Design the skirt that surrounds the foot of a suction pool cleaner. It spreads the suction over the floor, follows the curve up to the wall, and carries the head over drain covers and ladder feet.

Heights are from the floor. The skirt turns freely round the foot's wall, 120 mm across, in a track. Below is a flange 140 mm across with its top at 8 mm; above is a lip 125 mm across with its underside at 13.1 mm. Two tabs hang down to 14 mm, about 70 mm from the axis. The water then enters the foot through slots 5.5 mm high under the flange.

The owner fits and removes the skirt by hand, from below, over the flange. Overall width may not exceed 520 mm. It lives in chlorinated water and sun and rubs on tile and liner. 60,000 a year.

It must bend over a curve and stretch over a 140 mm flange, so it is moulded in TPU. Its 121 mm bore stretches 16% going on, then runs with 0.5 mm of play a side. The inner rim is 4.5 mm thick in a 5.1 mm track.

Outside the rim a 2.5 mm web forms a shallow cone, from 9.3 mm above the floor down to the floor at 210 mm radius. A ramp underneath comes down to 5.5 mm beside the flange, level with the top of the foot's slots.

Thirty-six fins reach 470 mm across and rise 34 mm, with a bowed leading edge that rides up obstacles. They thin from 4 to 2.8 mm for draft. Notches between them let the edge flex. Six 12 mm and forty-two 6.5 mm holes let water under, so the skirt doesn't seal itself to the floor.

A film gate all round the bore fills web and fins evenly, and is then cut out.

The model, in CadQuery:

```python
"""Disc."""

import math
import cadquery as cq

DRAFT = 1
RUN = 0.3  # play a side in the water-lubricated bearings
PAD_R = 60
SOLE_R, SOLE_H = 70, 8
SLOT_H = 5.5
DISC_R, DISC_T, HUB_RING_R, HUB_RING_T, DISC_PLAY = 235, 2.5, 75, 4.5, 0.5
WEB_Z = 9.3  # underside of the web at the hub ring
RAMP_R, RAMP_Z = 90, SLOT_H
FINS, FIN_T, FIN_ROOT_R, FIN_H, FIN_TIP = 36, 4, 179, 34, 4
VALLEY_R, TONGUE_R, TONGUE_W = 181, 210, 8
HOLE_GROUPS, HOLE_SPREAD, HOLE_D, HOLE_R = 6, 14.5, 6.5, (105, 131, 153)
VENT_D, VENT_R = 12, 90


def lean(length, angle=DRAFT):
    """What a drafted wall gives way over that length."""
    return length * math.tan(math.radians(angle))


def turned(x, y, angle):
    """A point turned about the origin."""
    c, s = math.cos(math.radians(angle)), math.sin(math.radians(angle))
    return x * c - y * s, x * s + y * c


def web_z(r):
    """Underside of the disc's web."""
    return WEB_Z * (TONGUE_R - r) / (TONGUE_R - HUB_RING_R)


def make_fin():
    """One fin: a straight back, a round tip and a bowed leading edge, thinner toward the top."""
    tip = cq.Vector(DISC_R - FIN_TIP, FIN_H - FIN_TIP)
    back, front = ((tip + cq.Vector(*turned(FIN_TIP, 0, a))).toTuple()[:2] for a in (120, -20))
    foot, root = (TONGUE_R - 0.5, DISC_T / 2), (FIN_ROOT_R - 2, web_z(FIN_ROOT_R) + DISC_T / 2)
    top = FIN_T / 2 - lean(FIN_H + 1)
    section = (
        cq.Workplane("YZ")
        .polyline([(-FIN_T / 2, 0), (FIN_T / 2, 0), (top, FIN_H + 1), (-top, FIN_H + 1)])
        .close()
        .extrude(DISC_R + 1)
    )
    return (
        cq.Workplane("XZ")
        .moveTo(*back)
        .lineTo(*root)
        .lineTo(*foot)
        .radiusArc(front, -70)
        .radiusArc(back, -FIN_TIP)
        .close()
        .extrude(FIN_T, both=True)
        .intersect(section)
    )


bore, hub_z, step = PAD_R + DISC_PLAY, SOLE_H + RUN, 360 / FINS
fin, edge = make_fin().val(), []
for k in range(FINS):
    edge += [
        turned(TONGUE_R - 0.1, -TONGUE_W / 2, k * step),
        turned(TONGUE_R - 0.1, TONGUE_W / 2, k * step),
        turned(VALLEY_R - 3, 0, (k + 0.5) * step),
    ]
tongues = cq.Workplane("XY", origin=(0, 0, -1)).polyline(edge).close().extrude(FIN_H).edges("|Z").fillet(3)
fins = cq.Workplane("XY").newObject(
    [fin.moved(cq.Location((0, 0, 0), (0, 0, 1), k * step)) for k in range(FINS)]
)

disc = (
    cq.Workplane("XZ")
    .polyline([
        (bore, hub_z), (SOLE_R + 1.5, hub_z), (SOLE_R + 2, RAMP_Z), (SOLE_R + 3, RAMP_Z), (RAMP_R, web_z(RAMP_R)),
        (TONGUE_R + 1, web_z(TONGUE_R + 1)), (TONGUE_R + 1, web_z(TONGUE_R + 1) + DISC_T), (HUB_RING_R, WEB_Z + DISC_T),
        (HUB_RING_R - 0.5, hub_z + HUB_RING_T), (bore + 0.1, hub_z + HUB_RING_T),
    ])
    .close()
    .revolve(360, (0, 0, 0), (0, 1, 0))
    .intersect(tongues)
    .union(fins)
)

# holes keep a film of water under the disc
holes = cq.Workplane("XY")
for r in HOLE_R[:2]:
    for a in (-HOLE_SPREAD, 0, HOLE_SPREAD):
        holes = holes.polarArray(r, a, 360, HOLE_GROUPS).circle(HOLE_D / 2)
holes = (
    holes.polarArray(HOLE_R[2], 0, 360, HOLE_GROUPS)
    .circle(HOLE_D / 2)
    .polarArray(VENT_R, 180 / HOLE_GROUPS, 360, HOLE_GROUPS)
    .circle(VENT_D / 2)
    .extrude(FIN_H)
)

result = disc.cut(holes)
```
